Background: an ear tag applicator's pin is screwed into a sliding plunger. One bush at the lower end of the plunger's housing guides it, and also keeps it from turning.

Requirements:
- Plunger: hardened steel, 4.97 mm round with two flats 4.17 mm apart, sliding 28.6 mm at each tag.
- Housing: stainless, with a seat 8 mm H7 and 3 mm deep, opening to 8.3 mm at its mouth to lead the bush in, and ending in a step down to 6.9 mm.
- Return spring: 5.15 mm inside, 6.65 mm outside, standing on the upper face with up to 24 N.
- Running play about 0.03 to 0.06 mm once fitted, since play shifts the point at which the pin is released.
- Changing the pin puts about 1.3 N m on the plunger, and a heavy hand 2.1 N m. The bush must neither turn nor let the flats round it out.
- Greased, but may run dry. 20,000 a year.

Two duties pull on the material: it must run against hardened steel, perhaps dry, and its flats must bear a spanner's torque. Hard-drawn phosphor bronze does both; a porous sintered bush would be weaker at the flats.

It is a plain ring, 3 mm long to fill its seat, turned from bar. The outside is 8.05 mm, so it goes in up to 0.05 mm tight. It is pressed in dry, as grease would cost grip against turning.

Pressing closes the bore. It is therefore made 5.02 mm round and 4.22 mm across the flats, 0.05 mm over the plunger, and shrinks to the running play. The flats are broached, and the outside is then ground from the bore so that the two are concentric. Both mouths are chamfered, which leads the plunger in and keeps a burr from scraping it.

The model, in OpenSCAD:

```openscad
// Guide bush. Of hard-drawn bar, and pressed in dry: its flats and its seat keep the plunger from turning while the tag pin is changed.

$fn = 96;

BUSH_D = 8;
BUSH_L = 3;
ROD_D = 5;
ROD_AF = 4.2;  // two flats key the plunger to its bush
BUSH_PRESS = 0.05;  // the bush's seat holds the spanner's torque on the tag pin
BUSH_LEAD = 0.3;
BUSH_PILOT = 4.1;
BUSH_BORE = [ROD_D + 0.02, ROD_AF + 0.02];  // as made: it closes to the plunger's running fit as the bush is pressed in

eps = 0.01;

// A round bar with two flats along x.
module flatted(d, across, height) {
    linear_extrude(height)
        intersection() {
            circle(d = d);
            square([2 * d, across], center = true);
        }
}

// A 90 degree countersink, up from z = 0 to the pilot diameter.
module countersink(d, pilot) {
    depth = (d - pilot) / 2;
    translate([0, 0, -eps])
        cylinder(h = depth + eps, r1 = d / 2 + eps, r2 = pilot / 2);
}

difference() {
    cylinder(h = BUSH_L, d = BUSH_D + BUSH_PRESS);

    translate([0, 0, BUSH_L])
        mirror([0, 0, 1])
            countersink(BUSH_BORE[0] + 2 * BUSH_LEAD, BUSH_PILOT);
    countersink(BUSH_BORE[0] + 2 * BUSH_LEAD, BUSH_PILOT);

    translate([0, 0, -eps])
        flatted(BUSH_BORE[0], BUSH_BORE[1], BUSH_L + 2 * eps);
}
```
